This cover closes a trough in a robot's base where the backup cells lie, and comes off whenever a cell is changed. The trough opens 42 by 138 mm in a flat milled seat of 54 by 166 mm, which has four M4 threads 15 mm to each side of the centre and 76 mm toward each end; a foam gasket lies between, 2 mm thick, to be squeezed to 1.4 mm, and pushes back with up to 0.1 N/mm². Paint mist settles on it, 100 mm stay free above the seat, and 300 are wanted each year.

A flat plate is enough, as the trough already gives the cells their depth. I cut it by laser from S235 sheet and paint it against the damp. It covers the whole seat, 54 by 166 mm, with 8 mm corners and four plain 4.5 mm holes, so there is nothing to bend or tap.

Thickness is the one real choice. The screws stand 152 mm apart along the lid, and the foam on both long sides pushes it up with about 1.2 N/mm. At 4 mm the middle bows by roughly 0.14 mm, and most of the 0.6 mm squeeze remains. A 2 mm sheet is only an eighth as stiff, and its middle would give back most of the squeeze.

The model, in build123d:

```python
"""Battery lid."""

from typing import NamedTuple
from build123d import *

LEAD_IN = 0.8
CLEARANCE = {3: 3.4, 4: 4.5, 5: 5.5, 6: 6.6, 8: 9, 10: 11, 12: 13.5}  # ISO 273
HEADS = {3: (5.5, 2.5), 4: (7, 3), 5: (8.5, 4), 6: (10, 5), 8: (13, 6), 10: (16, 8), 12: (18, 10)}  # ISO 4762: head, key


def grid(xs, ys):
    return [(x, y) for x in xs for y in ys]


def stepped(*run):
    """The corners (diameter, z) of a stepped shaft or bore, from z, diameter, z, diameter, ..., z."""
    return [(run[k], z) for k in range(1, len(run), 2) for z in (run[k - 1], run[k + 1])]


class Round(NamedTuple):
    """A body of revolution about z: the corners of its outside and of its bore. Square outer edges are chamfered."""

    outside: list
    inside: list = ()
    edge: float = 0.5

    def contours(self):
        inside = list(self.inside) or [(0, self.outside[0][1]), (0, self.outside[-1][1])]
        return self.broken([inside[0], *self.outside, inside[-1]], 1), self.broken([self.outside[0], *inside, self.outside[-1]], -1)

    def broken(self, path, side):
        corners = []
        for (d0, z0), (d, z), (d1, z1) in zip(path, path[1:], path[2:]):
            before, after = Vector((d - d0) / 2, z - z0), Vector((d1 - d) / 2, z1 - z)
            if d and self.edge and abs(before.dot(after)) < 1e-6 and side * before.cross(after).Z > 0:
                size = min(self.edge, 0.4 * before.length, 0.4 * after.length)
                corners += [(d + 2 * v.X, z + v.Y) for v in (before.normalized() * -size, after.normalized() * size)]
            else:
                corners.append((d, z))
        return corners

    def section(self):
        outside, inside = self.contours()
        with BuildSketch(Plane.XZ) as half:
            Polygon(*[(d / 2, z) for d, z in dict.fromkeys(outside + inside[::-1])], align=None)
        return half.sketch


class Holes(NamedTuple):
    """Like holes in one face. The z of place points out of the face; kind is drill, tap, ream, bore or pocket."""

    place: Location
    spots: list
    d: float
    depth: float
    kind: str = "drill"
    through: bool = False
    sink: tuple = ()  # counterbore: diameter, depth
    pitch: float = 0
    drilled: float = 0  # depth of the hole drilled for a tap or a reamer

    @property
    def core(self):
        return round(self.d - (0.2 if self.kind == "ream" else self.pitch) + 1e-3, 1)

    def seats(self):
        """Where the heads of the screws bear."""
        return [self.place * Pos(x, y, -self.sink[1] if self.sink else 0) for x, y in self.spots]

    def cutter(self):
        floor = -self.depth - 0.5 * self.through
        corners = stepped(-self.drilled, self.core, floor) if self.drilled > self.depth else []
        if self.sink:
            corners += stepped(floor, self.d, -self.sink[1], self.sink[0], 0.5)
        elif self.kind == "bore":
            corners += [(self.d, floor), (self.d, -LEAD_IN), (self.d + 2 * LEAD_IN + 1, 0.5)]
        else:
            corners += stepped(floor, self.d, 0.5)
        with BuildPart() as tool:
            revolve(Round(corners, edge=0).section(), Axis.Z)
        return tool.part


def passing(place, spots, thread, depth, sink=0):
    """Clearance holes for cap screws, counterbored so deep."""
    return Holes(place, spots, CLEARANCE[thread], depth, "drill", True, (HEADS[thread][0] + 1, sink) if sink else ())


def z_at(z):
    return Pos(0, 0, z)


LID_SIZE = (54, 166)
LID_T = 4
LID_SPOTS = grid((-15, 15), (-76, 76))
LID_HOLES = passing(z_at(LID_T), LID_SPOTS, 4, LID_T)


def lid_outline():
    with BuildSketch() as outline:
        RectangleRounded(*LID_SIZE, 8)
        with Locations(LID_SPOTS):
            Circle(LID_HOLES.d / 2, mode=Mode.SUBTRACT)
    return outline.sketch


with BuildPart() as lid:
    extrude(lid_outline(), LID_T)

result = lid.part
```
